- Seals two leads where they leave a motor's outlet cap, and keeps a pull on them from reaching the solder joints.
- Datum: the cap's lower edge, its middle line and the outer face of its front wall.
- Cap: opening 19 wide and 8.5 high, from the lower edge up, in a wall 2 thick. Two cross ribs behind it, 1.4 thick with their middles 5.5 and 9.3 in, have the same opening and reach down to the lower edge on both sides of it.
- Below lies a soft gasket.
- Power lead: 4.3 to one side, 4.5 up; four wires of 2.2 in a 6.3 sleeve.
- Brake lead: 4.3 to the other side, 4.5 up; two wires of 1.7 in a 4.3 sleeve.
- The sleeves end here; the wires go on inside.
- Oil mist, splashing water, IP65.
- 50,000 a year.

A sleeve lets water creep along between its wires, so sealing on the sleeve is not enough. Here every wire has a hole of its own, six in all, with at least 0.6 mm of rubber between neighbours. The sleeves end in sockets 4.5 deep at the outer end.

The block is 19.6 x 9.5 x 11, larger than the opening both ways. Closing the cap presses it from 9.5 to 8.5 high, and the two ribs concentrate that squeeze on the wires.

Lips 2 mm wide and 2.5 long stand out on both sides, just behind the cap's front wall. When someone pulls on a lead, they bear on the wall and the wires inside stay slack.

Nitrile resists oil and grips the wires. The part is compression moulded and parted at the lips, with the holes along the mould's opening direction.

The part in CadQuery (millimetres):

```python
"""Lead grommet. 
Z runs along the leads, out through the cap's front wall, and Y points up.
The origin is the middle of the inner end: 11.3 in from the wall's outer face, 4.5 above the cap's lower edge."""

import cadquery as cq

WALL = 2
GROMMET_W, GROMMET_H, GROMMET_L, GROMMET_LIP, GROMMET_LIP_L, GROMMET_INSET = 19.6, 9.5, 11, 2, 2.5, 0.3
LEAD_Y = 4.3
POWER_LEAD_D = 6.3
BRAKE_LEAD_D = 4.3
POWER_WIRE_D = 2.2
BRAKE_WIRE_D = 1.7
WIRE_WEB = 0.6
SLEEVE_SOCKET_L = 4.5


def lead_ways():
    """Each wire's hole in the lead grommet: across, up, diameter."""
    power, brake = (POWER_WIRE_D + WIRE_WEB) / 2, (BRAKE_WIRE_D + WIRE_WEB) / 2
    corners = {"u": (-1, 1), "v": (1, 1), "w": (1, -1), "earth": (-1, -1)}
    return {**{wire: (a * power - LEAD_Y, b * power, POWER_WIRE_D) for wire, (a, b) in corners.items()},
            "plus": (LEAD_Y - brake, 0, BRAKE_WIRE_D), "minus": (LEAD_Y + brake, 0, BRAKE_WIRE_D)}


grommet = cq.Workplane("XY").rect(GROMMET_W, GROMMET_H).extrude(GROMMET_L).edges("|Z").fillet(0.5)
lip = (
    cq.Workplane("XY")
    .workplane(offset=GROMMET_L + GROMMET_INSET - WALL - 0.2)
    .rect(GROMMET_W + 2 * GROMMET_LIP, GROMMET_H)
    .extrude(-GROMMET_LIP_L)
    .edges("|Z")
    .fillet(0.5)
)
grommet = grommet.union(lip)
for x, diameter in ((-LEAD_Y, POWER_LEAD_D), (LEAD_Y, BRAKE_LEAD_D)):
    grommet = grommet.faces(">Z").workplane(origin=(x, 0, GROMMET_L)).hole(diameter, SLEEVE_SOCKET_L)
for x, y, diameter in lead_ways().values():
    grommet = grommet.faces(">Z").workplane(origin=(x, y, GROMMET_L)).hole(diameter)

result = grommet
```
